This part is the shielding frame of a panel-mounted network jack, 500,000 a year, and ties together its plug port, terminals and two hinged covers. Measured from the middle of the jack's 14.5 x 16 mm front face, which is a port insert's 1.2 mm plate in front of the frame, the 1.5 mm panel lies between 8.3 and 9.9 mm back, with cutout edges 8.4 mm below and 10.8 to 11.0 mm above; the port insert brings two 1.7 mm pegs at 4.25 mm either side and 5.12 mm below, and pulls forward on them with 75 N. Behind its plate the insert has a lip 0.6 mm deep and 12.6 mm wide, from 5.3 mm below to 4.1 mm above; an arm at either side, 5.1 to 6.3 mm out and 2.7 to 4.1 mm above, which reaches 8.8 mm back; a comb 10.4 mm wide, up to 5.8 mm above and 2.7 mm back; and a floor 4.05 to 7.1 mm below, 11.9 mm wide as far as 9.7 mm back and 10.8 mm wide from there to 10.75 mm. It clamps the 6 mm high foot of a shield spring, centred 0.7 mm below, against the frame at 6.55 mm either side. A terminal block 11.2 mm wide, 14.2 mm high at its front and 14.4 mm high from 16.6 mm back, enters from behind, stops 13.7 mm back and pushes forward with 200 N, its springs passing through the middle and its panel latch, 9.2 mm wide, reaching forward over the frame's top to hook on the cutout's upper edge; two barbs 2.6 mm high hold it 21.8 to 23.2 mm back, and the covers' arms turn outside ±6.6 mm on 1.2 x 4 mm spring pins, 12.5 mm back and 7.5 mm above and below.

The frame must conduct, shield and hold hinge pins in thin walls, so it is nickel-plated zinc from a hot-chamber die. Two side slides form the flanks, hinge holes, barb windows and panel groove.

A 0.9 mm partition 10.8 mm back takes the pegs in clearance holes. Its window, 10.2 x 10 mm, lets the springs through. Behind it the hollow is lower between the hinge bosses, which leaves a shoulder for the terminal block to push on.

Lugs reach 9.6 mm below the middle and so hook 1.2 mm over the panel's lower edge. Ribs at 10.1 mm above let the frame rise only 0.7 to 0.9 mm, so the lugs cannot slip off. Their higher step stops the frame behind the panel.

The rear tube is 13 mm wide, which clears the covers' arms by 0.1 mm a side. Its walls thin from 0.8 to 0.6 mm toward the rear as the core's draft opens the hollow.

CAD program (CadQuery, mm):

```python
"""Body."""

import math
import cadquery as cq

DRAFT, CORE_DRAFT = 0.5, 1
SLOPE = math.tan(math.radians(DRAFT))
PLAY = 0.05
FIT = 0.1
GAP = 0.25
EDGE_R = 0.25
SINK = 0.3  # how far a feature reaches into the wall that it stands on
FACE_W = 14.5
FACE_H = 16
FACE_T = 1.2
TOP = FACE_H / 2
PANEL_GAP = 1.6
HOOK_Y = 8.3
STOP_Y = HOOK_Y + PANEL_GAP
LUG_X, LUG_Y, LUG_H, LUG_LAND, PAD_H = 4, 6.3, 1.6, 0.6, 0.4  # the lug hooks deeper than the ribs let the jack rise
PEG_D = 1.7
PEGS = [(4.25, -5.12), (-4.25, -5.12)]
STEP_Y, BODY_R, REAR_W = 10.8, 0.35, 13
FRONT_ROOM, REAR_ROOM, ROOM_R, GUSSET = (12.8, 14.6), (11.4, 14.4), 0.5, 0.8
PARTITION_Y, PARTITION_T, WINDOW_W, WINDOW_Z, WINDOW_R = 10.8, 0.9, 10.2, (-3.8, 6.2), 2
PARTITION_BACK_Y = PARTITION_Y + PARTITION_T
LEDGES = [(5.6, (4.05, 5.05)), (5.93, (1.05, 2.3)), (5.93, (-3.5, -2.45))]  # x and z: one backs the insert's arm, which holds the plug's nose down, and two lie beside the plug
TUBE_END_Y, TAB_END_Y, TAB_H = 18.2, 24.4, (7, 4.8)
RIB_X, RIB_Y, RIB_LOW_Z, RIB_HIGH_Z, RIB_R, RIB_EDGE_R = (5, 6.1), (6.2, 17.3), 10.1, 11.8, 0.6, 0.2
CHEEK_Z, RIDGE_Y = 8.8, 10
EYE_R = 1.5  # of the shells' arms, which open until they lie against the step
PIVOT_Y, PIVOT_Z = STEP_Y + EYE_R + 2 * FIT, 7.5
HINGE_D = 1.2
HINGE_L = 4
HINGE_X = 7.3
BOSS_R = 1.15
SHIELD_W = 3
SHIELD_Z = -0.7
SHIELD_X = 6.55  # floor of the pocket on which the insert clamps its foot
FOOT_L, FOOT_H, FINGER_POCKET_L = 0.6, 6, 2
CARRIER_Y = 13.7
CLIP_H = 2.6
CLIP_BARB_Y = (21.8, 23.2)
CLIP_PLAY = 0.4  # behind the barb, which swings rearward while its clip is bent
CLIP_WINDOW_Y = CLIP_BARB_Y[0], CLIP_BARB_Y[1] + CLIP_PLAY


def across(y, z=0):
    """The plane across the jack at depth y. Sketches on it are in x and z; a negative amount extrudes rearward."""
    return cq.Workplane("XZ", origin=(0, y, z))


def about(middle, size):
    return middle - size / 2, middle + size / 2


def both_sides(half):
    """A symmetric outline from its right half."""
    return half + [(-x, y) for x, y in reversed(half)]


def rounded(width, height, radius):
    """A rectangle with rounded corners."""
    return cq.Sketch().rect(width, height).vertices().fillet(radius)


def block(x, y, z):
    """A box between pairs of coordinates."""
    return cq.Workplane("XY", origin=(x[0], y[0], z[0])).box(x[1] - x[0], y[1] - y[0], z[1] - z[0], centered=False)


def front_room():
    """The body's hollow for the face insert, with the pockets of the shield springs."""
    wall_x = FRONT_ROOM[0] / 2
    room = across(FACE_T).placeSketch(rounded(*FRONT_ROOM, ROOM_R)).extrude(FACE_T - PARTITION_Y, taper=CORE_DRAFT)
    # gussets that carry the nose past the step
    room = room.intersect(
        cq.Workplane("XY", origin=(0, 0, -TOP))
        .polyline(both_sides([(wall_x, 0), (wall_x, PARTITION_Y - GUSSET), (wall_x - GUSSET, PARTITION_Y)]))
        .close()
        .extrude(2 * TOP)
    )
    for x, z in LEDGES:
        ledge = (
            across(PARTITION_Y)
            .moveTo((x + FACE_W) / 2, sum(z) / 2)
            .rect(FACE_W - x, z[1] - z[0])
            .extrude(PARTITION_Y - FACE_T, taper=DRAFT)
        )
        room = room.cut(ledge).cut(ledge.mirror("YZ"))
    for length, height in (FOOT_L + PLAY, FOOT_H), (FINGER_POCKET_L, SHIELD_W):
        room = room.union(block((-SHIELD_X, SHIELD_X), (FACE_T, FACE_T + length), about(SHIELD_Z, height + 2 * FIT)))
    return room


def rear_room():
    """The body's hollow for carrier, board and housing, lower between the hinges, with the window and the pegs' holes in the partition."""
    room = across(CARRIER_Y).placeSketch(rounded(*REAR_ROOM, ROOM_R)).extrude(CARRIER_Y - TAB_END_Y, taper=-CORE_DRAFT)
    low_room = (
        across(CARRIER_Y)
        .placeSketch(rounded(REAR_ROOM[0], 2 * (PIVOT_Z - BOSS_R + PLAY), ROOM_R))
        .extrude(CARRIER_Y - PARTITION_BACK_Y, taper=CORE_DRAFT)
    )
    window = (
        across(PARTITION_Y, sum(WINDOW_Z) / 2)
        .placeSketch(rounded(WINDOW_W, WINDOW_Z[1] - WINDOW_Z[0], WINDOW_R))
        .extrude(-PARTITION_T, taper=-CORE_DRAFT)
    )
    peg_holes = across(PARTITION_Y).pushPoints(PEGS).circle(PEG_D / 2 + PLAY).extrude(-PARTITION_T, taper=-CORE_DRAFT)
    return room.union(low_room).union(window).union(peg_holes)


def hinge_holes():
    return (
        cq.Workplane("YZ", origin=(HINGE_X - HINGE_L - FIT, 0, 0))
        .pushPoints([(PIVOT_Y, PIVOT_Z), (PIVOT_Y, -PIVOT_Z)])
        .circle(HINGE_D / 2)
        .extrude(HINGE_L)
        .mirror("YZ", union=True)
    )


end_z, sunk = TOP - (TUBE_END_Y - STEP_Y) * SLOPE, TOP - SINK

# stepped rib: its upper step stops the jack behind the panel
rib = (
    cq.Workplane("YZ", origin=(RIB_X[0], 0, 0))
    .polyline([
        (RIB_Y[0], sunk), (RIB_Y[0] + RIB_R, RIB_LOW_Z - RIB_R), (RIB_Y[0] + 2 * RIB_R, RIB_LOW_Z), (STOP_Y, RIB_LOW_Z),
        (STOP_Y, RIB_HIGH_Z), (RIB_Y[1], CHEEK_Z), (RIB_Y[1], sunk),
    ])
    .close()
    .extrude(RIB_X[1] - RIB_X[0])
)
rib = (
    rib.edges("|X")
    .edges(cq.selectors.BoxSelector((0, RIB_Y[0] + PLAY, TOP), (FACE_W, STOP_Y - PLAY, FACE_H)))
    .fillet(RIB_R)
)
rib = rib.edges(cq.selectors.NearestToPointSelector((sum(RIB_X) / 2, STOP_Y, RIB_HIGH_Z))).fillet(EDGE_R)
rib = (
    rib.faces("|X")
    .edges(cq.selectors.BoxSelector((0, 0, TOP), (FACE_W, RIB_Y[1] - PLAY, FACE_H)))
    .fillet(RIB_EDGE_R)
)

# cheek between rib and shell
cheek = block((RIB_X[1], REAR_W / 2), (STEP_Y, RIB_Y[1]), (sunk, CHEEK_Z)).edges("|X and <Y and >Z").fillet(RIB_R)

# lug that hooks over the panel's lower edge
lug = (
    cq.Workplane("YZ", origin=(LUG_X, 0, 0))
    .polyline([
        (LUG_Y, -sunk), (LUG_Y, -TOP), (HOOK_Y - LUG_LAND, -TOP - LUG_H), (HOOK_Y, -TOP - LUG_H),
        (HOOK_Y, -TOP - PAD_H), (STOP_Y, -TOP - PAD_H), (STOP_Y, -sunk),
    ])
    .close()
    .extrude(RIB_X[1] - LUG_X)
)

# lower panel stop, leaning so that the jack can tilt
stop = (
    cq.Workplane("YZ")
    .polyline([
        (STOP_Y, -sunk), (STOP_Y, -TOP - PAD_H), (STOP_Y + GAP, -TOP - LUG_H), (STEP_Y, -TOP - LUG_H), (STEP_Y, -sunk),
    ])
    .close()
    .extrude(RIB_X[1])
)

# ramp up to the upper boss, which limits the latch's travel
ramp = (
    cq.Workplane("YZ")
    .polyline([(RIDGE_Y, sunk), (STEP_Y, PIVOT_Z + BOSS_R), (STEP_Y, sunk)])
    .close()
    .extrude(RIB_X[0])
)

# keystone nose
nose = across(STEP_Y).placeSketch(rounded(FACE_W, FACE_H, BODY_R)).extrude(STEP_Y - FACE_T, taper=DRAFT)

# rear tube with the hinges' bosses, and the tabs that hold the housing and stop the shells
tube = (
    cq.Workplane("YZ", origin=(-REAR_W / 2, 0, 0))
    .polyline([
        (STEP_Y, 0), (STEP_Y, TOP), (TUBE_END_Y, end_z), (TUBE_END_Y, TAB_H[0] / 2), (TAB_END_Y, TAB_H[1] / 2), (TAB_END_Y, 0),
    ])
    .close()
    .extrude(REAR_W)
    .moveTo((STEP_Y + PIVOT_Y) / 2, PIVOT_Z)
    .rect(PIVOT_Y - STEP_Y, 2 * BOSS_R)
    .extrude(REAR_W)
    .moveTo(PIVOT_Y, PIVOT_Z)
    .circle(BOSS_R)
    .extrude(REAR_W)
    .mirror("XY", union=True)
)

body = rib.union(cheek).union(lug).union(stop).union(ramp).mirror("YZ", union=True).union(nose).union(tube)
body = body.cut(front_room()).cut(rear_room()).cut(hinge_holes())
body = body.cut(block((-FACE_W, FACE_W), CLIP_WINDOW_Y, about(0, CLIP_H + GAP)))  # windows for the housing's barbs

result = body
```
